Design the fixed end stop for a robot's swing. It sits on the steel neck cap: 416 mm across, 20 mm thick, weldable, top face = zero height. Under the cap, the slewing ring reaches out to radius 183 mm, so the cap may be cut through only beyond that.

A moving dog sweeps past between 3 and 25 mm height, outward from radius 183. It meets a rubber buffer on either flank of the stop: 42 mm radially, 20 high, 16 thick, each held by two M6 screws 24 mm apart that reach 10 mm into the stop. The drive can push with 19 kN at radius 205; a crash brings 100 kN, either way. An inductive switch at radius 195 looks down from 24 mm and must sense the stop's top within 4 mm. A second one, for a cam, sweeps past 10 mm above the cap, out to radius 149; no part of the stop or its weld may lie under it. The deck passes at 25 mm, a pulley in it at 24 mm, and a brake hangs from it beside the cap, from radius 230.5 mm outward. 120 a year.

A block merely welded on top would put the whole 100 kN crash through its weld. So I let it into the cap: from radius 186 to 226 a root goes down 20 mm through a slot in the rim. The dog pushes at radius 205, 8 mm outside the middle of the 22 mm that lie within the cap. So the weld along the tail, 29 mm inside that middle, has to hold back 100 × 8 / 29 = 28 kN, and the flank bears 128,000 / (22 × 20) = 291 MPa, which S355 stands: at this thickness it yields at 345 MPa. The dog pushes about 12 mm above the cap, 22 mm above the middle of that flank, and the weld has to hold the tipping moment, at the cap's top 100 × 12 + 128 × 10 = 2,480 N m; that is to be tested. Across the 25 mm plate it lifts one side with 99 kN. The buffers begin 2 mm above the cap, so fillets have room only along the tail's sides, 32 mm each, and down the 20 mm corners at the rim. They must be 12 mm fillets: with a throat of 8.5 mm they bear 99,000 / (52 × 8.5) = 224 MPa. The 28 kN adds 28,000 / (64 × 8.5) = 51 MPa crosswise, which makes 230 MPa, close to the 240 MPa or so that a weld on S355 is allowed. The tail's inner end stays unwelded: a 12 mm fillet there would reach in to radius 140 and come within 1 mm of the cam's switch, which could take it for the cam. Shear across the 40 × 25 mm root is 128 MPa.

Above the cap it is 22 mm high. That clears the deck by 3 mm and the pulley by 2 mm, and leaves the switch a 2 mm gap. The buffers' outer corners, at radius 227.8, clear the brake by 2.7 mm. A tail runs inward to radius 152 for more weld length.

The side profile is laser cut from 25 mm plate. Such plate may come about a millimetre thicker, so the slot, drawn 25.2 mm wide, is cut 0.2 mm wider than the plate measures. Two M6 threads go right through at radii 193 and 217, and serve the buffers on both flanks: 10 mm of screw from each side leaves 5 mm between the tips.

CAD program (CadQuery, mm):

```python
"""Stop block."""

import cadquery as cq

CAP_T = 20
STOP_R = (152, 186, 226)
STOP_T = 25
STOP_H = 22
WAIST_BUFFER = (42, 20, 16)
WAIST_BUFFER_AT = (STOP_R[2] - WAIST_BUFFER[0] / 2, STOP_H - WAIST_BUFFER[1] / 2)
BUFFER_HOLES = 24

tail, root, face = STOP_R
block = (  # drawn as (radius, height over the cap)
    cq.Workplane("XY")
    .polyline([(tail, 0), (root, 0), (root, -CAP_T), (face, -CAP_T), (face, STOP_H), (tail, STOP_H)])
    .close()
    .extrude(STOP_T)
    .faces(">Z")
    .workplane(origin=(*WAIST_BUFFER_AT, STOP_T))
    .rarray(BUFFER_HOLES, 1, 2, 1)
    .hole(6)
)

result = block
```
